- Supports two hand controls behind a machine's front plate: an indexing shaft and a stop screw.
- Datum: the shaft's axis on the plate's rear face; x outward, y up, z rearward, mm.
- Shaft: 8 diameter, in a bush 8 × 10 × 12. Its notched disc begins at z 22.3, notches on radius 12.5. An M8 × 18 ball plunger above the axis faces them.
- Stop screw: M8, along x at y −19, z 11. Thread from x −24.5 to 0.5; it moves 8 toward −x. Load 120 N. It must not creep.
- Its handwheel stops against this part at x −27.5.
- Plate screws: M5 at x −18, y −7 and 10, reaching 13 in.
- Room: a pillar at x 9; the case opening's edge at y 20.5.
- The machine's other side is a mirror image.
- 1,000 a year.

One block of 6061-T6, milled and anodised, holds both axes in line. It measures 35.5 × 47 × 22 mm, which fills the space between handwheel and pillar and leaves 0.3 mm to the disc.

The stop screw and its brake screw lie at half the thickness, and the other bores go right through. The block can therefore be turned round for the other side, so one pattern covers both.

The M8 thread is 20 mm long, and at least 17 mm stays engaged over the travel. At 120 N it hardly feels the load, so aluminium will do. Beyond the thread a 9 mm bore clears the screw's end. An M4 hole from below takes a nylon-tipped screw that brakes the thread.

The shaft's bush sits in a 10 mm bore. The plunger's hole leaves 3.5 mm of wall to that bore and 2.5 mm to the top. The inner face is the handwheel's stop.

The part in FreeCAD (millimetres):

```python
"""Control block. The gap screw's nut and the index shaft's bearing; its origin is on that shaft, halfway through."""

import FreeCAD as App
import Part
from FreeCAD import Vector

PLATE_T = 12
KNOB_Z = 198
PRESSURE_X = 162
CLICK_R = 12.5
WHEEL_X = 126.5
WHEEL_Y = 23
WHEEL_Z = 179
WHEEL_W = 8
GAP_NUT_L = 20
BLOCK_X, BLOCK_Z, BLOCK_T = (WHEEL_X + WHEEL_W, 170), (170, 217), 2 * (WHEEL_Y - PLATE_T)
BLOCK_SCREWS = [(144, 191), (144, 208)]
DRAG_X = BLOCK_X[0] + GAP_NUT_L / 2
LEAD_IN = 0.4


def shifted(points, by):
    return [(x + by[0], y + by[1]) for x, y in points]


def block(x, y, z):
    """A box between pairs of coordinates."""
    size = [abs(b - a) for a, b in (x, y, z)]
    return Part.makeBox(*size, Vector(min(x), min(y), min(z)))


def span(size, middle=0):
    return middle - size / 2, middle + size / 2


def bore(shape, points, d, z0, z1):
    """Holes along z between two levels."""
    for x, y in points:
        shape = shape.cut(Part.makeCylinder(d / 2, abs(z1 - z0), Vector(x, y, min(z0, z1))))
    return shape


def drill(shape, points, way, d, depth):
    """Holes that enter at points and run along way."""
    for p in points:
        shape = shape.cut(Part.makeCylinder(d / 2, depth, Vector(*p), Vector(*way)))
    return shape


def lead_in(shape, points, d, z, way):
    """Chamfers the mouths, at level z, of bores that run up (way 1) or down."""
    for x, y in points:
        cone = Part.makeCone(d / 2 + LEAD_IN, d / 2 - LEAD_IN, 2 * LEAD_IN, Vector(x, y, z), Vector(0, 0, way))
        shape = shape.cut(cone)
    return shape


def fitted(shape, points, d, mouth, end):
    """Seats along z, with a lead-in at the mouth."""
    shape = bore(shape, points, d, mouth, end)
    return lead_in(shape, points, d, mouth, 1 if end > mouth else -1)


origin = (-PRESSURE_X, -KNOB_Z)
body = block([x - PRESSURE_X for x in BLOCK_X], [z - KNOB_Z for z in BLOCK_Z], span(BLOCK_T))
body = fitted(body, [(0, 0)], 10, *span(BLOCK_T))
body = lead_in(body, [(0, 0)], 10, BLOCK_T / 2, -1)
body = bore(body, [(0, CLICK_R)], 8, *span(BLOCK_T))
body = bore(body, shifted(BLOCK_SCREWS, origin), 5, *span(BLOCK_T))
body = drill(body, [(BLOCK_X[0] - PRESSURE_X, WHEEL_Z - KNOB_Z, 0)], (1, 0, 0), 8, GAP_NUT_L)
body = drill(body, [(BLOCK_X[1] - PRESSURE_X, WHEEL_Z - KNOB_Z, 0)], (-1, 0, 0), 9, BLOCK_X[1] - BLOCK_X[0] - GAP_NUT_L)
body = drill(body, [(DRAG_X - PRESSURE_X, BLOCK_Z[0] - KNOB_Z, 0)], (0, 1, 0), 4, WHEEL_Z - BLOCK_Z[0])

result = body
Part.show(result)
```
